- Open-topped central body of a greenhouse robot, holding battery and electrics; 12 a year.
- Datum: centre of underside; x rearward, y right, z up, mm.
- Side plates on y ±215, M6: x ±216 at z 19, 60, 103; ±271 at 19; ±296 at 67; ±408 at 38, 66.
- Side plates end at x ±205; between them only this body joins front to rear. Axles x ±378; the arm over the front one bends the body with up to 253 N m at rest, 330 at its drive's peak, 543 when its brake slips.
- Rails, both sides, M4: x ±80, z 26, 98.
- Right wall, z 70: 32 mm barrels, x 0, 160.
- Ends x ±425, M5: y ±40, ±120, z 107; front also ±50, z 64.
- Glands, z 57. Front: M16 y ±150, ±120, −90; M20 y 90. Rear: M20 y −110; M16 ±75, 110, 145.
- Floor glands: M20 ±303/±188; M16 ±238/60.
- Battery, 19 kg, M6: −80/±147, 140/±147, −177.5/±25, 237.5/±25.
- Units, M4: −269/153, −381/71, 386/−71, 274/−153, −244/−11, −376/−153, −269/50, −351/10, 386/11, 274/−41, 303/156, 261/114, 303/91, 261/49, 337/126, 325/84, 381/141, 363/69, 252/−71, 234/−153.
- Dripping water; lid seals on rim.

The body is a box with some ninety holes, so one laser-cut blank with four bends suits it: every hole is placed in the flat, and twelve a year need no tool.

I take 3 mm aluminium 5052-H32. It doesn't rust in damp air, and it bends at an inside radius of one thickness without cracking. The side plates stiffen the long walls at the axles only. Over the 410 mm between them the tray alone holds front and rear together, besides carrying the 19 kg battery and the units. The worst is a slipping arm brake: 543 N m at the front axle leaves 543 × 583 / 756 = 419 at the plates' edge, and some 450 with the battery and the rest. On the open section's 33,200 mm³ at the rim that is 14 MPa. The sheet yields at 160, but the free rim would buckle at about 19, so 3 mm holds and 2.5 mm would not: 16 MPa against 13.

The tray is 850 mm long, 430 wide and 139 high. That height puts the rim above the highest holes, at 107, and leaves a plain edge all round for the lid's seal. The long walls run through to the corners, and the end walls stop 0.5 mm short of them on each side. That gap takes a bead of sealant, which spares welding and its distortion. The bends also leave a notch of 9 mm each way open at each lower corner, which a plain bead would miss. So I have each notch taped over from outside and filled with sealant from inside, before the side plates go on and cover its side; at the end and underneath the sealant alone closes it. The tape comes off once the sealant has set, because the plates lie flat on the wall there.

Screw holes have normal clearance. Gland and barrel holes are only 0.2 to 0.3 mm over size, so that their seals cover the gap.

The model, in build123d:

```python
"""Tub."""

from types import SimpleNamespace as Sizes
from build123d import *

CLEAR = {3: 3.4, 4: 4.5, 5: 5.5, 6: 6.6, 8: 9, 10: 11}
AXLE_X = 378
TUB = Sizes(l=850, w=430, h=139, t=3, z=278)
SIDE_T = 12
SIDE_IN = TUB.w / 2
SIDE_OUT = SIDE_IN + SIDE_T
SIDE_BOLTS = ((-162, 381), (-162, 338), (-162, 297), (-107, 297), (-82, 345))
BULKHEAD = Sizes(t=12, x=30, low=286, post=35, bar=16)  # carries the wheels' moment from side plate to side plate
FITTING = Sizes(w=25, t=12, flange=40, flange_t=2, x=80, z=284, near=112, far=218, first=20, pitch=18, far_gap=10)
NOSE = Sizes(t=2, top=415, out=85, brow=398, chin=357, back=372, screws=(-120, -40, 40, 120), screw_z=385, aerial=(58, 170), ledge=24, top_x=15, top_screws=(-160, -80, 0, 80, 160))
HOOD = Sizes(t=3, z=315, w=150, tip=-640, screw_z=342, screws=(-50, 50))
END_Z = 335
FRONT_GLANDS = {"stop": (-150, 16), "left aerial": (-120, 16), "scanner": (-90, 16), "inertial": (120, 16), "right aerial": (150, 16)}  # y and thread
REAR_GLANDS = {"power": (-110, 20), "safety": (110, 16), "data": (145, 16), "rear left": (-75, 16), "rear right": (75, 16)}  # the last two for the hub brakes
PANEL = Sizes(d=32, deep=30, z=348, switch_x=160, socket_x=0, arm_y=120)  # main switch and charging socket on the tub's far wall, between the wheels; the arm's socket on the cabinet
USB = Sizes(d=20, deep=22, y=90)  # the camera's socket under the nose
MOTOR_GLAND, STEERING_GLAND = (303, 188), (238, 60)  # x and y in the tub's floor
PIVOT_Z = 330
BUSH = Sizes(pin=12, pin_l=10, d=14, seat=14.01, l=8, flange=1, flange_d=20, end_play=0.2)  # of the pivots and kingpins, which are shoulder screws; seat: H7
LEG = Sizes(d=28, wall=2, x=55, z=388, start=254, bend_r=42, slope=54, first=5, last=138)
CHEEK = Sizes(t=8, low=303, nose=340, top=371, weld=48)
BLOCK = Sizes(l=2 * (LEG.x - CHEEK.t / 2 - BUSH.flange - BUSH.end_play), h=44, t=28, pitch=28, seat=19)
BATTERY = Sizes(l=380, w=250, h=122, x=30, strap_w=30, strap_t=2, straps=(-110, 110), bolt_y=147, pad=(3, 2), rest=(25, 200, 30))  # pad: free and squeezed; rest: a rubber bar on each strap, under the lid
END_STOP = Sizes(t=3, w=80, foot=28, h=30, hole=17, pitch=50)
UNITS = {"Wheel driver": ((130, 100, 32), [(-325, 112), (330, -112)]), "Vehicle computer": ((150, 160, 60), [(-310, -82)]), "Safety relay": ((100, 58, 90), [(-310, 30)]),
         "Converter": ((130, 70, 36), [(330, -15)]), "Contactor": ((60, 60, 70), [(282, 135), (282, 70)]), "Precharge unit": ((30, 60, 30), [(331, 105)]), "Main fuse": ((36, 90, 36), [(372, 105)]),
         "Distributor": ((36, 100, 30), [(243, -112)])}
UNIT_INSET = 9
MID_BOTTOM = (Align.CENTER, Align.CENTER, Align.MIN)
MID_TOP = (Align.CENTER, Align.CENTER, Align.MAX)
FLIP = Rot(180, 0, 0)


def outline(*corners, plane=Plane.XY):
    """A closed polygon; a corner's third number is its radius."""
    with BuildSketch(plane) as shape:
        with BuildLine():
            Polyline(*[c[:2] for c in corners], close=True)
        make_face()
        for x, y, radius in [c for c in corners if len(c) > 2]:
            fillet(shape.vertices().sort_by_distance((x, y, 0))[0], radius)
    return shape.sketch


def folded(*line, t, r, plane=Plane.XZ):
    """The section of a bent sheet: one face follows the line, and the metal lies to the left of it."""
    points = [Vector(p) for p in line]
    ways = [(b - a).normalized() for a, b in zip(points, points[1:])]
    near, far = [], []
    for p, a, b in zip(points, ways[:1] + ways, ways + ways[-1:]):
        q, turn = p + Vector(-a.Y - b.Y, a.X + b.X) * (t / (1 + a.dot(b))), a.cross(b).Z
        bent = abs(turn) > 1e-6
        near.append((p.X, p.Y, r + t * (turn > 0))[:2 + bent])
        far.append((q.X, q.Y, r + t * (turn < 0))[:2 + bent])
    return outline(*near, *far[::-1], plane=plane)


def fold_tray(l, w, h, t):
    """A floor with four walls, bent at a radius of one thickness; the long walls close the corners. The sealant is left out: a bead in each corner's gap, and a fill in the notch of 3 t under it"""
    extrude(folded((-l / 2, h), (-l / 2, 0), (l / 2, 0), (l / 2, h), t=t, r=t), w / 2 - 3 * t, both=True)
    extrude(folded((-w / 2, h), (-w / 2, 0), (w / 2, 0), (w / 2, h), t=t, r=t, plane=Plane.YZ), l / 2 - 3 * t, both=True)
    with Locations((0, 0, 3 * t)):
        with GridLocations(0, w - t, 1, 2):
            Box(l, t, h - 3 * t, align=MID_BOTTOM)
        with GridLocations(l - t, 0, 2, 1):
            Box(t, w - 2 * t - 1, h - 3 * t, align=MID_BOTTOM)


def facing(point, way):
    """A place whose z points out of a face."""
    return Location(Plane(point, z_dir=way))


def drill(places, d, depth):
    with Locations(*places):
        Cylinder(d / 2, depth, align=MID_TOP, mode=Mode.SUBTRACT)


BULKHEAD_SCREWS, BLOCK_SCREWS = (tuple((x, PIVOT_Z + a * BLOCK.pitch / 2) for a in (-1, 1)) for x in (BULKHEAD.x, -BULKHEAD.x))  # all four hold the pivot block
CORNERS = {"front left": (-1, -1), "front right": (-1, 1), "rear left": (1, -1), "rear right": (1, 1)}  # signs of x and y


def on_side(end, side, x, z, u=SIDE_OUT):
    """A place on a side plate: x runs from the axle toward that end of the carrier."""
    return facing((end * (AXLE_X + x), side * u, z), (0, side, 0))


def on_end(end, y, z, out=0):
    return facing((end * (TUB.l / 2 + out), y, z), (end, 0, 0))


def under_floor(end, side, at):
    return facing((end * at[0], side * at[1], TUB.z), (0, 0, -1))


def on_far_wall(x):
    return facing((x, SIDE_IN, PANEL.z), (0, 1, 0))


def unit_screws(size):
    return [Pos(a * (size[0] / 2 - UNIT_INSET), a * (size[1] / 2 - UNIT_INSET), 0) * FLIP for a in (-1, 1)]


def under(units, z):
    return [Pos(x, y, z) * at for size, places in units.values() for x, y in places for at in unit_screws(size)]


def strap_bolts(z):
    return [Pos(BATTERY.x + x, y, z) for x in BATTERY.straps for y in (-BATTERY.bolt_y, BATTERY.bolt_y)]


def end_stop_places(z):
    return [Pos(BATTERY.x, 0, z) * Rot(0, 0, turn) * Pos(BATTERY.l / 2 + 0.5, 0, 0) for turn in (0, 180)]


def end_stop_holes():
    return [Pos(END_STOP.hole, a * END_STOP.pitch / 2, 0) for a in (-1, 1)]


def end_stop_bolts(z):
    return [at * hole for at in end_stop_places(z) for hole in end_stop_holes()]


def fitting_screws(side):
    """Seen from inside the tub."""
    return [facing((x, side * (SIDE_IN - TUB.t), FITTING.z + FITTING.first + k * FITTING.pitch), (0, -side, 0)) for x in (-FITTING.x, FITTING.x) for k in (0, 4)]


with BuildPart() as tub:
    fold_tray(TUB.l, TUB.w, TUB.h, TUB.t)
    down = Pos(0, 0, -TUB.z)
    for end, side in CORNERS.values():
        drill([down * on_side(end, side, x, z, SIDE_IN) for x, z in SIDE_BOLTS + BULKHEAD_SCREWS], CLEAR[6], TUB.t)
        drill([down * under_floor(end, side, MOTOR_GLAND)], 20.2, TUB.t)
    for way in (-1, 1):
        drill([down * on_end(way, y, NOSE.screw_z) for y in NOSE.screws], CLEAR[5], TUB.t)
        for y, size in (REAR_GLANDS if way > 0 else FRONT_GLANDS).values():
            drill([down * on_end(way, y, END_Z)], size + 0.2, TUB.t)
        drill([down * at for at in fitting_screws(way)], CLEAR[4], TUB.t)
        drill([down * under_floor(way, 1, STEERING_GLAND)], 16.2, TUB.t)
    drill([down * on_end(-1, y, HOOD.screw_z) for y in HOOD.screws], CLEAR[5], TUB.t)
    drill(under(UNITS, 0), CLEAR[4], TUB.t)
    drill(strap_bolts(TUB.t) + end_stop_bolts(TUB.t), CLEAR[6], TUB.t)
    drill([down * on_far_wall(x) for x in (PANEL.switch_x, PANEL.socket_x)], PANEL.d + 0.3, TUB.t)
    drill([down * on_end(-1, USB.y, END_Z)], USB.d + 0.3, TUB.t)

result = tub.part
```
